Dust and oil mist must be kept out of an encoder, at the joint between a motor's metal housing and a plastic cover, at up to 90 °C. The joint follows the housing's outline: 38 mm round, with two flats, 38 mm apart and 23.4 mm high, and four screw lobes that slope at 10° from the flats' ends. The cover's wall is 1.6 mm thick at the joint, with 5 mm columns round its two M2.5 screws, which stand on a 37 mm circle at 30° and 210°, counted anticlockwise from the middle of a flat as seen from the cover; hard ribs stop the joint at a gap of 0.75 mm. Pry notches cut into the housing's outer edge by 0.6 mm at top and bottom. Two small screws supply all the closing force, and 20,000 seals a year are needed.

Two M2.5 screws cannot squeeze a flat rubber strip 1.6 mm wide all the way round. I let only a narrow bead do the sealing.

The web is 0.5 mm thick and lies loosely in the gap under the cover's wall. On it stands a bead 0.7 mm wide, with a total height of 1 mm, which the closed joint squeezes by a quarter. The bead is less than half of the wall's width, and it is all that the screws must compress. Rubber yields only by moving sideways, and 0.7 × 0.25 = 0.175 mm² of the bead's section has to move. A web that filled the 0.75 mm gap would leave no room for it, and the whole 1.6 mm would be pressed. Above the thinner web, the 0.9 mm beside the bead leaves 0.9 × 0.25 = 0.225 mm² free.

The bead starts 0.7 mm in from the outer edge, so it passes inside the 0.6 mm pry notches. At each screw the web widens to a 5 mm eye with a 2.9 mm hole, and the bead runs round the hole as well, since oil could otherwise creep along the thread.

NBR stands oil and this temperature. The shape has two heights, so it is moulded, not cut from sheet. The mould is parted at the flat side, so one half sets the bead's height.

The part in FreeCAD (millimetres):

```python
"""Cover gasket: a web thinner than the gap, with a narrow bead on it. z = 0 is the flat side, which lies on the housing; X points to the middle of a flat."""

import FreeCAD as App
import Part
from FreeCAD import Vector
from math import asin, cos, degrees, radians, sin, tan

FRAME = 38
LOBE_H = 11.7  # half the height of a flat
LOBE_SLOPE = 10
LOBE_R = 2
TIE_PCD = 37
CLEAR = {2: 2.4, 2.5: 2.9, 3: 3.4}
GASKET_T, GASKET_WEB = 1, 0.5  # over the moulded bead, and beside it, where the 0.75 gap leaves room for the squeezed rubber
GASKET_BEAD = (0.7, 1.4)  # from the gasket's outer edge
COVER_WALL = 1.6
COVER_ANGLES, COLUMN_D = (30, 210), 5


def polar(r, angle):
    return Vector(r * cos(radians(angle)), r * sin(radians(angle)), 0)


def on_circle(pcd, angles):
    """Places on a pitch circle, each with its X pointing outward."""
    return [App.Placement(polar(pcd / 2, a), App.Rotation(Vector(0, 0, 1), a)) for a in angles]


def lobe_y(x):
    """The height of a lobe's sloping face at x."""
    return LOBE_H + (FRAME / 2 - x) * tan(radians(LOBE_SLOPE))


def section(inset=0):
    """The body's outline, or the outline that lies inset within it."""
    r, slope = FRAME / 2 - inset, radians(LOBE_SLOPE)
    drop = inset / cos(slope)

    # rounded corner between the flat and the sloping face
    corner_r = max(LOBE_R - inset, 0.8)
    centre = Vector(r - corner_r, lobe_y(r - corner_r) - drop - corner_r / cos(slope), 0)
    corner = [centre + polar(corner_r, a) for a in (0, (90 - LOBE_SLOPE) / 2, 90 - LOBE_SLOPE)]

    # hollow fillet between the sloping face and the round
    crease_r = LOBE_R + inset
    crease = degrees(asin(((lobe_y(0) - drop) * cos(slope) + crease_r) / (r + crease_r))) - LOBE_SLOPE
    centre = polar(r + crease_r, crease)
    start, end = 270 - LOBE_SLOPE, 180 + crease
    hollow = [centre + polar(crease_r, a) for a in (start, (start + end) / 2, end)]

    # counterclockwise, a quarter at a time, each followed by a round or a flat
    edges = []
    for sx, sy in ((1, 1), (-1, 1), (-1, -1), (1, -1)):
        p = [Vector(sx * v.x, sy * v.y, 0) for v in corner + hollow]
        if sx == sy:
            link = Part.Arc(p[5], Vector(0, sy * r, 0), Vector(-p[5].x, p[5].y, 0))
        else:
            p.reverse()
            link = Part.LineSegment(p[5], Vector(p[5].x, -p[5].y, 0))
        edges += [
            Part.Arc(p[0], p[1], p[2]).toShape(),
            Part.LineSegment(p[2], p[3]).toShape(),
            Part.Arc(p[3], p[4], p[5]).toShape(),
            link.toShape(),
        ]
    return Part.Face(Part.Wire(edges))


places = on_circle(TIE_PCD, COVER_ANGLES)
layers = []
for (outer, inner), eye, thickness in (((0, COVER_WALL), COLUMN_D, GASKET_WEB), (GASKET_BEAD, COLUMN_D - 0.6, GASKET_T)):
    up = Vector(0, 0, thickness)
    ring = section(outer).extrude(up).cut(section(inner).extrude(up))
    eyes = [Part.makeCylinder(eye / 2, thickness).transformed(p.toMatrix()) for p in places]
    layers.append(ring.multiFuse(eyes).removeSplitter())

gasket = layers[0].fuse(layers[1])
for p in places:
    hole = Part.makeCylinder(CLEAR[2.5] / 2, GASKET_T + 2, Vector(0, 0, -1))
    gasket = gasket.cut(hole.transformed(p.toMatrix()))

result = gasket.removeSplitter()
Part.show(result)
```
